- Keeps a robot vacuum's brush roller in; taken off weekly by hand, without tools.
- Datum: robot's middle (x), roller axis (y, rearward), floor (z).
- Roller: radius 20, 130 long, axis at z = 20.
- Chamber, x -77.5 to 85.3, underside at z = 9. Front wall windows at x = -71 and 68.6, 7 wide, z 16.4 to 20.5, inner face y = -21.5. Rear ones at x = ±70.5, 9 wide, z 14 to 18.1, face y = 31.7; under each, a notch as wide, up to z = 11.5, lets a fingernail in.
- Open notches under the drive's boss (16 across; notch 16.7 wide at z = 9, in a wall at x -77.5 to -75.5) and the roller's bearing cap (13 across, x 68.3 to 77.3; notch 13.5 wide at z = 9, in a wall at x 73 to 75.5), which must not slide out endways.
- Carries 1 mm wire staples, legs at x = ±21.5, y = -20 and 30.8, and a rubber lip, neck 126 × 1.6, at y = 26.4.
- A rug may drag it rearward with 23 N.
- At least 6 above the floor.
- 100,000 a year.

The guard must come off by hand every week, so its catches are springs moulded in one with it, in ABS. The frame is a plate 2.5 mm thick, with its underside at z = 6.5, round a window of 136 × 38.7 mm for the roller.

Two hooks enter the front windows first; the rear then swings up until two clips snap in. Each clip is a U: one leg rises from the plate to z = 25 and the other comes back down with the barb. The fold gives a long, soft spring in little height, and a fingernail draws its free end forward.

A rug drags rearward, which would pull the hooks out of their windows. Tabs fill the two notches and stop the guard after 0.2 mm, less than the hooks' 0.8 mm barbs. The tabs also close the chamber under the boss and the cap. A third tab, rising to z = 22, stands behind the cap's end.

The lip's slot is 1.4 mm wide and pinches its neck.

The model, in build123d:

```python
"""Roller guard. Here y starts at the robot's middle, 30 ahead of the roller's axis."""

import math
from build123d import *

WALL = 2.5
DRAFT = 1.0
DEEP_DRAFT = 0.6
SHUT_DRAFT = 3  # on the edges of notches and windows, where the mould's halves shut on each other
PLAY = 0.3
SNAP_W = 6
SNAP_T = 1.7
BARB = 0.8
SIDES = (1, -1)  # left, right
ROLLER_Y = 30
ROLLER_Z = 20
TUFT_PITCH = 8.6
IDLE_CAP = (13, 68.3, 77.3)
IDLE_SEAT_X = 73
CHAMBER_X = (-77.5, 85.3)
CHAMBER_Z = 9
BULKHEAD_Y = 64
DRIVE_BOSS = 16
GUARD_Z, GUARD_WINDOW, GUARD_WIRE = 6.5, (68, 12.3, 51), 1
WIRE_X = 2.5 * TUFT_PITCH
WIRE_Y = (10, 60.8)
GUARD_HOOKS, GUARD_HOOK_Z = [(-71, 8.6), (68.6, 8.6)], 16.4
DRIVE_TAB, IDLE_TAB = (7.8, 8.15), (6.3, 6.55)  # the guard's tabs, ahead of and behind the roller's axis; their rear edges keep the hooks in
CLIP_X, CLIP_W, CLIP_Y, CLIP_Z, CLIP_T = 70.5, 8, (54.7, 61.5), (14, 25), 1.8  # the guard's U-springs: both legs' outsides, barb and top
SQUEEGEE_Y = 56.4
SQUEEGEE_L = 126
SQUEEGEE_T = 1.6
BAY_X = 95


def lean(height, draft=DEEP_DRAFT):
    """How far a drafted wall leans over a height."""
    return height * math.tan(math.radians(draft))


def outline(points, corner=0):
    with BuildSketch() as sketch:
        Polygon(*points, align=None)
        if corner:
            fillet(sketch.vertices(), corner)
    return sketch.face()


def box(x0, x1, y0, y1, corner=0):
    return outline([(x0, y0), (x1, y0), (x1, y1), (x0, y1)], corner)


def oblong(at, size, corner=0):
    return box(at[0] - size[0] / 2, at[0] + size[0] / 2, at[1] - size[1] / 2, at[1] + size[1] / 2, corner)


def prism(face, z0, z1):
    return Solid.extrude(face.moved(Pos(0, 0, z0)), (0, 0, z1 - z0))


def drafted(face, z0, z1, draft=DRAFT):
    """A prism that has the outline at z0 and narrows toward z1."""
    solid = Solid.extrude_taper(face, (0, 0, abs(z1 - z0)), draft)
    return (solid if z1 > z0 else solid.mirror(Plane.XY)).moved(Pos(0, 0, z0))


def shutting(face, z0, z1):
    """A notch or window whose steel comes from z0 and shuts on the other half; it has the outline at its tip z1."""
    return drafted(Face(face.outer_wire().offset_2d(lean(abs(z1 - z0), SHUT_DRAFT), Kind.INTERSECTION)), z0, z1, SHUT_DRAFT)


def rod(at, d, z0, z1):
    return Solid.make_cylinder(d / 2, abs(z1 - z0), Plane((at[0], at[1], min(z0, z1))))


def across(face, x0, x1):
    """An outline in y and z, drawn out along x."""
    return prism(face, x0, x1).moved(Location(Plane.YZ))


def paired(*solids):
    """Features of the left side, with their twins on the right."""
    return [*solids, *(s.mirror(Plane.YZ) for s in solids)]


def join(*solids):
    add(list(solids))


def cut(*solids):
    add(list(solids), mode=Mode.SUBTRACT)


ORIGIN = (0, 0)


def snap_width():
    """Narrows a hook and its window alike, toward the barb."""
    return shutting(oblong(ORIGIN, (SNAP_W - 1.2, 20)), GUARD_Z, GUARD_HOOK_Z + 4)


def snap_arm(z0, z1):
    """A spring arm from z0 whose barb points to +y and catches at z1."""
    way = 1 if z1 > z0 else -1
    side = [(0, z0), (0, z1), (BARB, z1), (BARB, z1 + way * 0.6), (-0.2, z1 + way * 3.2), (0.2 - SNAP_T, z1 + way * 3.2), (-SNAP_T, z0)]
    return across(outline(side), -SNAP_W, SNAP_W) & snap_width()


def snap_pass(z0, z1, reach=4.5):
    """The window through which the mould reaches a barb."""
    return shutting(box(-SNAP_W, SNAP_W, -1, BARB + reach), z0, z1) & drafted(box(-SNAP_W, SNAP_W, -0.15, 2 * reach), z0, z1, DEEP_DRAFT) & snap_width()


GUARD_HOOK_PLACES = [Pos(*at) * Rot(0, 0, 180) for at in GUARD_HOOKS]


def clip_width():
    """Narrows a clip away from the guard's top face."""
    plan = oblong((CLIP_X, CLIP_Y[1]), (CLIP_W, 30))
    return drafted(plan, CHAMBER_Z, CLIP_Z[1] + 1, SHUT_DRAFT) + prism(plan, GUARD_Z, CHAMBER_Z)


def guard_clip():
    """A U-spring whose free leg carries the barb; a fingernail draws its end forward."""
    (root, free), (catch, top), t = CLIP_Y, CLIP_Z, CLIP_T
    side = [(root, CHAMBER_Z), (root + t + 0.1, CHAMBER_Z), (root + t + PLAY, top - t), (free - t - 0.2, top - t), (free - t, GUARD_Z), (free - 0.1, GUARD_Z), (free, catch),
            (free + BARB, catch), (free + BARB, catch + 0.6), (free - 0.1, catch + 3.4), (free - 0.2, top), (root + 0.25, top)]
    return across(outline(side), 0, BAY_X) & clip_width()


(x0, x1), (half, front, rear), top = CHAMBER_X, GUARD_WINDOW, CHAMBER_Z
with BuildPart() as guard:
    add(across(outline([(4, top), (4, top - 1), (8, GUARD_Z), (BULKHEAD_Y + 1.5, GUARD_Z), (BULKHEAD_Y + 1.5, top)]), x0 + 0.1, x1))
    # It closes the drive boss's notch, cradles the roller's bearing cap and keeps it from sliding out endways
    join(drafted(box(x0 + 0.2, x0 + 2.2, ROLLER_Y - DRIVE_TAB[0], ROLLER_Y + DRIVE_TAB[1]), top, ROLLER_Z - DRIVE_BOSS / 2 - 0.1),
         drafted(box(IDLE_SEAT_X, IDLE_SEAT_X + WALL, ROLLER_Y - IDLE_TAB[0], ROLLER_Y + IDLE_TAB[1]), top, ROLLER_Z - IDLE_CAP[0] / 2 + 0.05),
         drafted(box(IDLE_CAP[2] + 0.05, IDLE_CAP[2] + WALL, ROLLER_Y - 6, ROLLER_Y + 6), top, ROLLER_Z + 2),
         *(snap_arm(top, GUARD_HOOK_Z).moved(place) for place in GUARD_HOOK_PLACES))
    cut(prism(box(-half, half, front, rear, 2), GUARD_Z, top), prism(oblong((0, SQUEEGEE_Y), (SQUEEGEE_L + 0.2, SQUEEGEE_T - 0.2)), GUARD_Z, top),
        *(snap_pass(GUARD_Z, GUARD_HOOK_Z).moved(place) for place in GUARD_HOOK_PLACES), *(rod((s * WIRE_X, y), GUARD_WIRE + 0.15, GUARD_Z, top) for s in SIDES for y in WIRE_Y),
        *paired(prism(box(CLIP_X - CLIP_W / 2 - 1.1, CLIP_X + CLIP_W / 2 + 1.1, CLIP_Y[0] + CLIP_T + 0.1, BULKHEAD_Y + 2), GUARD_Z, top)))
    join(*paired(guard_clip()))

result = guard.part
```
